A hi-fi amplifier's front panel has an opening for the handset's infrared signal. Please design the part that fills it and leads the signal to the receiver.

The panel is 10 mm thick. Measured back from its face, the opening is Ø6.4 for the first 2 mm, then Ø10 to the back. The receiver sits on the same axis, on a board whose front surface is 16 mm behind the face; keep the last 5 mm before the board free for it. The part goes in from behind and may stand up to 1 mm proud of the face. It should look dark, hide the receiver and stay put when a fingertip pushes it with 20 N. Use is indoors. We need 3,000 a year.

The receiver lies well behind a small hole, so a thin window alone would lose oblique signals in the bore. I make a solid light pipe in dark, infrared-passing polycarbonate, moulded in one piece.

A Ø9.6 flange, 1.2 mm thick, is bonded against the step in the opening. A 20 N push loads about 37 mm² of bond, or 0.5 MPa. The Ø6.2 nose has 0.1 mm of clearance all round. Its domed lens stands 0.4 mm proud, and the rim lies 0.4 mm below the face.

Behind the flange, a Ø4.5 pipe runs to 10.4 mm from the face and leaves 5.6 mm for the receiver. Nose, flange and pipe have 1° of draft, and a 0.4 mm radius joins pipe and flange. One side of the flange is cut flat by 0.8 mm. The gate sits there, 1 mm from the bore, so its stub can't foul the fit.

The model, in FreeCAD:

```python
"""Infrared window. A solid light pipe from the lens to the receiver; its flange is bonded in the fascia's bore.

z = 0 is the step in the opening, 2 mm behind the fascia's face; +Z points out of the front.
"""

from math import radians, sqrt, tan

import FreeCAD as App
import Part
from FreeCAD import Vector

FASCIA_T = 10
EYE_D = 6.4
EYE_BORE, EYE_BORE_DEPTH, EYE_PLAY, EYE_FLANGE, PIPE_D, PIPE_L = 10, 8, 0.2, 1.2, 4.5, 8.4
GATE_FLAT = 0.8  # a flat on the window's flange keeps the gate's stub off the bore
DRAFT = 1

r, flange_r, pipe_r, w = (EYE_D - EYE_PLAY) / 2, EYE_BORE / 2 - EYE_PLAY, PIPE_D / 2, EYE_FLANGE
lens_r, lens_h, nose, slope = 2.4, 0.8, FASCIA_T - EYE_BORE_DEPTH - 0.4, tan(radians(DRAFT))
sphere_r = (lens_r**2 + lens_h**2) / (2 * lens_h)
lens_mid = Vector(lens_r / 2, 0, nose + lens_h - sphere_r + sqrt(sphere_r**2 - (lens_r / 2) ** 2))

lens_top = Vector(0, 0, nose + lens_h)
lens_rim = Vector(lens_r, 0, nose)
outline = Part.makePolygon([
    lens_top,
    Vector(0, 0, -PIPE_L),
    Vector(pipe_r - PIPE_L * slope, 0, -PIPE_L),
    Vector(pipe_r, 0, -w),
    Vector(flange_r, 0, -w),
    Vector(flange_r - w * slope, 0, 0),
    Vector(r, 0, 0),
    Vector(r - nose * slope, 0, nose),
    lens_rim,
])
lens = Part.Arc(lens_rim, lens_mid, lens_top).toShape()
profile = Part.Face(Part.Wire(outline.Edges + [lens]))
window = profile.revolve(Vector(0, 0, 0), Vector(0, 0, 1), 360)

# the pipe's root, the second smallest circle
circles = [e for e in window.Edges if not e.Degenerated and isinstance(e.Curve, Part.Circle)]
root = [e for e in circles if abs(e.Curve.Radius - pipe_r) < 1e-5]
window = window.makeFillet(0.4, root)

flat_x = flange_r - GATE_FLAT
gate = Part.Face(Part.makePolygon([
    Vector(flat_x, -EYE_BORE / 2, -w),
    Vector(EYE_BORE / 2, -EYE_BORE / 2, -w),
    Vector(EYE_BORE / 2, -EYE_BORE / 2, 0),
    Vector(flat_x - w * slope, -EYE_BORE / 2, 0),
    Vector(flat_x, -EYE_BORE / 2, -w),
])).extrude(Vector(0, EYE_BORE, 0))

result = window.cut(gate)
Part.show(result)
```
